This gear and shaft in one turns a servo's arm with 0.8 N·m at stall and 143 rpm, while the arm pulls sideways with 40 N. Heights count from the underside of the lower of two 6×10×2.5 mm ball bearings: the upper one starts at 11.7, a cover with a 6.3 mm hole ends at 15.7, and the shaft must end at 19.8 with a 25-tooth spline, 5.9 mm over the tips, and an M3 thread for the arm; a steel pinion (12 teeth, module 0.5, shift +0.3) stands 11.4 mm away from 6.2 to 12.05 and turns 34/12 times faster, with an 11.9 mm wheel on it above 10.05. A 3 mm plastic sensor shaft with flats 2 mm apart enters from below to 2.8 mm, a 2 mm stop pin is driven in 5.7 mm off the axis, and 50,000 a year run in grease.

One piece of 7075-T6 keeps spline, journals and teeth on one axis. It is turned, milled and hobbed.

The wheel has 34 teeth and is 17.5 mm over the tips. Its 4.2 mm face starts at 5.55 and ends at 9.75, just under the neighbouring wheel. It shares 3.55 mm with the pinion, so stall puts about 190 MPa on its roots, with a form factor of 0.28.

The journals are 5.99 mm, to slide into the bearings by hand. Two 7 mm collars locate the shaft with 0.15 mm of end play. The spline is smaller than the journal, so the bearing passes over it. Its grooves are at full depth for 3.8 mm, then rise along the hob's rim. Between the 5.37 mm roots and the M3 thread, stall causes 29 MPa of shear.

The oblong hole below is 1.97 mm wide, 0.03 mm tight on the sensor's flats, so the reading has no play of its own.

The part in build123d (millimetres):

```python
"""Output gear. The heights among the constants count from the underside of the servo's case, 24.3 below the underside of the lower bearing.
The part itself has z = 0 at the wheel's underside, 5.55 above the underside of that bearing."""

import math
from collections import namedtuple
from build123d import *

LEAD_IN = 0.3
Gear = namedtuple("Gear", "teeth module shift thinning face z")
PRESSURE_ANGLE = 20
OUTPUT_WHEEL = Gear(34, 0.5, -0.5, 0.01, 4.2, 29.85)
SPLINE_D, SPLINE_TOP, SPLINE_CHAMFER = 5.9, 44.1, 0.35
SPLINE_L, RUN_OUT = 3.8, 1.15  # at full depth, and on to where the grooves are half as deep
SPLINE = Gear(25, 0.3, -2.3, 0, SPLINE_L + RUN_OUT, SPLINE_TOP - SPLINE_L - RUN_OUT)  # hobbed to 5.37 at the roots, then topped
GROOVE_R = 0.36
HOB_R = 5
HORN_THREAD, HORN_THREAD_DEPTH, HORN_DRILL, HORN_DRILL_DEPTH, HORN_SINK_D = 3, 6, 2.5, 8, 3.4
COLLAR_D, JOURNAL_D, JOURNAL_CHAMFER = 7.0, 5.99, 0.3  # the journals push into the bearings by hand
OUTPUT_END_PLAY = 0.15
KEY_L, KEY_W, KEY_R, KEY_DEPTH = 3.6, 1.97, 0.8, 3.2  # 0.03 tight on the potentiometer's plastic flats
STOP_PIN_D = 2
STOP_PIN_R = 5.7
BEARING_H = 2.5
UPPER_BEARING_Z = 36.0
LOWER_BEARING_Z = 24.3
UP, DOWN = 1, -1
FROM_LEFT = (Align.MIN, Align.CENTER)


def tip_d(gear):
    return gear.module * (gear.teeth + 2 + 2 * gear.shift)


def root_d(gear):
    return gear.module * (gear.teeth - 2.5 + 2 * gear.shift)


def polar(r, angle):
    return r * math.cos(angle), r * math.sin(angle)


def level(z, way=UP):
    """A sketch plane at height z that looks up or down."""
    return Plane((0, 0, z), x_dir=(1, 0, 0), z_dir=(0, 0, way))


def raise_from(sketch, z0, z1, angle=0, mode=Mode.ADD, r=0):
    """Extrudes a sketch from z0 to z1; it narrows on the way by its draft angle, and its far edges are rounded by r."""
    plane = level(z0, UP if z1 > z0 else DOWN)
    with BuildPart(mode=Mode.PRIVATE) as feature:
        extrude(plane * sketch, abs(z1 - z0))
        if angle:
            draft(feature.faces().filter_by(Plane.XY, reverse=True), plane, angle)
        if r:
            fillet(feature.edges().group_by(Axis((0, 0, 0), plane.z_dir))[-1], r)
    return add(feature.part, mode=mode)


def disc(d, *places):
    with BuildSketch() as sketch:
        with Locations(*(places or [(0, 0)])):
            Circle(d / 2)
    return sketch.sketch


def plate(x0, x1, width, r=0):
    with BuildSketch() as sketch:
        Rectangle(x1 - x0, width, align=FROM_LEFT)
        if r:
            fillet(sketch.vertices(), r)
    return Pos(x0, 0) * sketch.sketch


def teeth(gear):
    """The outline of a spur gear, with one tooth on +x."""
    angle = math.radians(PRESSURE_ANGLE)
    tip, root, base = tip_d(gear) / 2, root_d(gear) / 2, gear.module * gear.teeth / 2 * math.cos(angle)
    thick = gear.module * (math.pi / 2 + 2 * gear.shift * math.tan(angle)) - gear.thinning
    involute = lambda a: math.tan(a) - a
    half = lambda r: thick / (gear.module * gear.teeth) + involute(angle) - involute(math.acos(min(base / r, 1)))
    foot = root + 0.25 * gear.module  # the root is rounded below this
    radii = [foot + (tip - foot) * k / 4 for k in range(5)]
    pitch = 2 * math.pi / gear.teeth
    with BuildSketch() as sketch:
        with BuildLine():
            for k in range(gear.teeth):
                mid = k * pitch
                Spline([polar(r, mid - half(r)) for r in radii])
                ThreePointArc([polar(tip, mid + a) for a in (-half(tip), 0, half(tip))])
                Spline([polar(r, mid + half(r)) for r in reversed(radii)])
                ThreePointArc(polar(foot, mid + half(foot)), polar(root, mid + pitch / 2), polar(foot, mid + pitch - half(foot)))
        make_face()
    return sketch.sketch


def turned(*points):
    """The half section of a turned shape, from (diameter, z) points."""
    with BuildSketch(Plane.XZ) as sketch:
        with BuildLine():
            Polyline([(d / 2, z) for d, z in points], close=True)
        make_face()
    return sketch.sketch


def drilled(d, z0, z1):
    """The half section of a blind hole from z0 to z1, with the drill's point."""
    return turned((0, z0), (d, z0), (d, z1), (0, z1 + math.copysign(0.3 * d, z1 - z0)))


def bore(d, mouth, end, lead=LEAD_IN):
    """The half section of a bore with a lead-in at its mouth."""
    return turned((0, mouth), (d + 2 * lead, mouth), (d, mouth + math.copysign(lead, end - mouth)), (d, end), (0, end))


def sink(section, x=0, y=0):
    """Cuts a round hole of that half section about an upright axis."""
    return revolve(Pos(x, y) * section, Axis((x, y, 0), (0, 0, 1)), mode=Mode.SUBTRACT)


def output_profile(wheel_d):
    """The output gear's turned outline from the top down, as (diameter, z); the wheel's underside is z = 0."""
    top, foot, collar = (z - OUTPUT_WHEEL.z for z in (SPLINE_TOP, LOWER_BEARING_Z, UPPER_BEARING_Z - OUTPUT_END_PLAY))
    journal, hub = collar + OUTPUT_END_PLAY + BEARING_H, foot + BEARING_H
    return [(SPLINE_D - 2 * SPLINE_CHAMFER, top), (SPLINE_D, top - SPLINE_CHAMFER), (SPLINE_D, journal + JOURNAL_CHAMFER),
            (JOURNAL_D, journal), (JOURNAL_D, collar), (COLLAR_D, collar), (COLLAR_D, OUTPUT_WHEEL.face),
            (wheel_d, OUTPUT_WHEEL.face), (wheel_d, 0), (COLLAR_D, 0), (COLLAR_D, hub),
            (JOURNAL_D, hub), (JOURNAL_D, foot + JOURNAL_CHAMFER), (JOURNAL_D - 2 * JOURNAL_CHAMFER, foot)]


def spline_groove(top):
    """One groove, on +x: straight down from the top, and then out along the hob's rim."""
    r, end, run_out = root_d(SPLINE) / 2 + GROOVE_R, top - SPLINE_L, 25
    with BuildPart() as groove:
        with BuildSketch(level(end)) as section:
            with Locations((r, 0)):
                Circle(GROOVE_R)
        extrude(amount=SPLINE_L)
        revolve(section.sketch, Axis((root_d(SPLINE) / 2 + HOB_R, 0, end), (0, -1, 0)), run_out)
    return groove.part


outline = output_profile(root_d(OUTPUT_WHEEL) - 1)
top, foot = outline[0][1], outline[-1][1]
groove = spline_groove(top)
with BuildPart() as gear:
    revolve(turned((0, top), *outline, (0, foot)), Axis.Z)
    extrude(teeth(OUTPUT_WHEEL), OUTPUT_WHEEL.face)
    with PolarLocations(0, SPLINE.teeth):
        add(groove, mode=Mode.SUBTRACT)
    # M3 for the horn's screw
    sink(drilled(HORN_DRILL, top, top - HORN_DRILL_DEPTH))
    raise_from(disc(HORN_THREAD), top, top - HORN_THREAD_DEPTH, mode=Mode.SUBTRACT)
    sink(turned((0, top), (HORN_SINK_D, top), (0, top - HORN_SINK_D / 2)))
    # Oblong hole for the potentiometer's flats; hole for the stop pin
    raise_from(plate(-KEY_L / 2, KEY_L / 2, KEY_W, KEY_R), foot, foot + KEY_DEPTH, mode=Mode.SUBTRACT)
    chamfer(gear.faces().sort_by(Axis.Z)[0].inner_wires()[0].edges(), LEAD_IN)
    sink(bore(STOP_PIN_D, 0, OUTPUT_WHEEL.face), STOP_PIN_R)

result = gear.part
```
